Design the front part of a two-part piston for an air cylinder of 50 mm bore. Its front face is the datum.

What it meets:

- A rod of 15.97 mm with a groove of 15 mm diameter from 0.3 to 1.3 mm; the groove's front flank is square, and its rear side slopes up to full diameter at 2.3 mm.
- A piston seal for a groove of 42 mm diameter and 3.25 mm width.
- Behind the seal, guide tape 2.5 x 1.5 mm, which must touch the bore before the piston does.
- A ring magnet 43 x 35 x 2.5 mm and an O-ring of 16 x 1 mm on the rod, both put in from the rear.
- The rear part: a hub of 34.6 mm that butts at 5.3 mm, and a flange from 8 to 9 mm. It is staked into a mirrored groove of the rod, from 7.7 to 8.7 mm with the square flank at the rear, and so backs the piston against blows on its front face.

Air at up to 10 bar acts on either side. Stop blows put 4.6 kN between rod and piston. 5,000 are needed yearly.

Every feature is round, so the piston is turned from 6061-T6 bar. Bore, O-ring seat, magnet pocket, guide seat and seal groove are cut in one chucking to run true.

From the front come a 1 mm land, the seal groove, and a second land that ends at 5.3 mm. There the diameter drops to 46.8 mm for the tape, which lies with 0.05 mm of play and stands at 49.85 mm. The body is 49.4 mm, so the tape touches first.

The magnet lies in a pocket of 43.4 mm, 2.5 mm deep. In the pocket's floor a seat of 17.5 mm, 1.6 mm deep, squeezes the O-ring by about 0.24 mm.

The bore is staked: a bead of its own metal fills the rod's groove and slope. This takes no length for a nut. The program draws the piston as staked; with its bead of 15 mm it would not pass over the rod. So the blank is turned with a plain 16 mm bore and, round it on the front face, a lip of 18 mm diameter and 0.7 mm height. A press pushes the lip flush, and its 37 mm³ supply the bead's 34 mm³. On the square flank, 24 mm², 4.6 kN gives about 194 MPa, below the alloy's yield of about 276 MPa. How well the bead fills the groove is to be tested.

The part in build123d (millimetres):

```python
"""Piston. Seal groove, guide ring seat, magnet pocket and O-ring seat."""

import math
from build123d import *

STROKE = 15
LENGTH = 60.5  # over both caps
CAP_T = 14.5
EDGE = 0.3  # broken edges
SPIGOT_L = 2.5
CAP_L = CAP_T + SPIGOT_L
STOP_SEAT_L = 2
STOP_FLOOR = CAP_L - STOP_SEAT_L
ROD_NOMINAL = 16
ROD_D = 15.97
RAMP_ANGLE = 20
RAMP_SLOPE = math.tan(math.radians(RAMP_ANGLE))
LEAD = 0.5  # lead-in of bores and hubs
STAKE_D, STAKE_W, STAKE_AT = 15, 1, 0.3  # from the outer face
STAKE_LEAD = 1  # lead-in from each groove up to the O-ring's seat between them; it rises 0.36, the ring is squeezed 0.24
STAKE_LEAD_D = ROD_D - 2 * STAKE_LEAD * RAMP_SLOPE
JOINT_GLAND_D = 17.5
JOINT_GLAND_W = 1.6
STOP_PROUD = 1.25
STOP_T = STOP_SEAT_L + STOP_PROUD
STOP_FACE = STOP_FLOOR + STOP_T  # from the cap's outer face
PISTON_D = 49.4
PISTON_W = LENGTH - 2 * STOP_FACE - STROKE
PISTON_LAND = 1
SEAL_GROOVE_D, SEAL_GROOVE_W = 42, 3.25  # groove of a 50 x 42 pneumatic Z seal
GUIDE_SEAT_D = 46.8
MAGNET_OD = 43
MAGNET_T = 2.5
MAGNET_PLAY = 0.2
HUB_L = MAGNET_T + MAGNET_PLAY
POCKET_FLOOR = PISTON_W - PISTON_LAND - HUB_L


def half_section(points):
    """The section of a round piece about Z, from (diameter, z) corners."""
    with BuildSketch(Plane.XZ) as section:
        Polygon(*[(d / 2, z) for d, z in points], align=None)
    return section.sketch


def staked_bore(face, inward):
    """Corners of a bore with the bead that staking has pressed into the rod's groove and lead-in, from the face at that z inward (+1 or -1)."""
    return [(d, face + inward * z) for d, z in ((ROD_NOMINAL, 0), (ROD_NOMINAL, STAKE_AT), (STAKE_D, STAKE_AT), (STAKE_D, STAKE_AT + STAKE_W),
                                                (STAKE_LEAD_D, STAKE_AT + STAKE_W), (ROD_NOMINAL, STAKE_AT + STAKE_W + STAKE_LEAD))]


groove_end, end, pocket = PISTON_LAND + SEAL_GROOVE_W, POCKET_FLOOR + MAGNET_T, MAGNET_OD + 2 * MAGNET_PLAY
gland_floor = POCKET_FLOOR - JOINT_GLAND_W
with BuildPart() as piston:
    revolve(half_section([*reversed(staked_bore(0, 1)), (PISTON_D - 2 * EDGE, 0), (PISTON_D, EDGE), (PISTON_D, PISTON_LAND),
                          (SEAL_GROOVE_D, PISTON_LAND), (SEAL_GROOVE_D, groove_end), (PISTON_D, groove_end), (PISTON_D, POCKET_FLOOR),
                          (GUIDE_SEAT_D, POCKET_FLOOR), (GUIDE_SEAT_D, end - EDGE), (GUIDE_SEAT_D - 2 * EDGE, end),
                          (pocket + 2 * EDGE, end), (pocket, end - EDGE), (pocket, POCKET_FLOOR),
                          (JOINT_GLAND_D + 2 * EDGE, POCKET_FLOOR), (JOINT_GLAND_D, POCKET_FLOOR - LEAD), (JOINT_GLAND_D, gland_floor),
                          (ROD_NOMINAL + 2 * EDGE, gland_floor), (ROD_NOMINAL, gland_floor - EDGE)]), Axis.Z)

result = piston.part
```
